- A square wall plate that hides a hole of up to 35 mm in the tile, round the neck of a polished nickel shower spray.
- The neck is 27 mm across. At every wall depth allowed it is plain and round from 0.6 to 5.8 mm ahead of the tile; further out there are spanner flats.
- The plate must slide and turn on the neck by hand, then stay put, by means of a bought O-ring, 26.5 mm bore and 2 mm cord.
- A foam ring, 44 mm outside, 38 mm inside and 2 mm thick, closes the joint to the tile. It should be squeezed by a quarter, and pushes back with up to 14 N.
- Side 55 mm at most. The head's corner swings to 17 mm ahead of the tile.
- Wet, 5 to 70 °C. 20,000 a year, with no money for dies.

With no dies to be had, I saw slices from 50 mm square brass bar. The bar's drawn sides need only polishing; the rest is turned from the back and faced, then nickel plated.

The plate is 6.5 mm thick, well clear of the head. That leaves room for the O-ring's groove, which runs from 2.65 to 5.35 mm ahead of the back. The ring therefore always bears on plain barrel, never on the flats. The groove leaves 1.6 mm for the 2 mm cord, a squeeze of 20%. The bore is 27.3 mm, so the metal clears the neck by 0.15 mm a side and the rubber does the gripping.

The back has a recess 44.5 mm across and 1.5 mm deep. The 2 mm foam stands 0.5 mm out of it, and is squeezed by just that quarter when the plate's back meets the tile. Broken edges at both ends of the bore spare the neck's finish, and the front edges and the four corners are rounded to 0.5 mm.

CAD program (OpenSCAD, mm):

```openscad
// Escutcheon.

$fn = 192;

SIDE = 50;
EDGE_R = 0.5;
BREAK = 0.3;
NECK_D = 27;
PLATE_T = 6.5;
PLATE_BORE = NECK_D + 0.3;
GRIP_AT = -2.5;
GRIP_W = 2.7;
GRIP_DEPTH = 1.6;
RECESS_D = 44.5;
RECESS_H = 1.5;

eps = 0.01;

// Chamfer cutter for the circular edge of diameter d at height z.
// It widens upwards, or downwards if down is set.
module rim(d, z, down = false) {
    translate([0, 0, z])
        mirror([0, 0, down ? 1 : 0])
            translate([0, 0, -BREAK])
                cylinder(h = BREAK + eps, r1 = d / 2, r2 = d / 2 + BREAK + eps);
}

module recess() {
    translate([0, 0, -eps])
        cylinder(h = RECESS_H + eps, d = RECESS_D);
}

module grip() {
    translate([0, 0, PLATE_T + GRIP_AT])
        cylinder(h = GRIP_W, r = NECK_D / 2 + GRIP_DEPTH, center = true);
}

// Round post with a domed top and a flat foot.
module corner() {
    rotate_extrude() {
        square([EDGE_R, PLATE_T - EDGE_R]);
        intersection() {
            translate([0, PLATE_T - EDGE_R]) circle(r = EDGE_R);
            square([EDGE_R, PLATE_T]);
        }
    }
}

module plate() {
    at = SIDE / 2 - EDGE_R;
    hull()
        for (x = [-at, at], y = [-at, at])
            translate([x, y, 0]) corner();
}

difference() {
    plate();
    translate([0, 0, -eps])
        cylinder(h = PLATE_T + 2 * eps, d = PLATE_BORE);
    recess();
    grip();
    rim(PLATE_BORE, PLATE_T);
    rim(PLATE_BORE, RECESS_H, down = true);
}
```
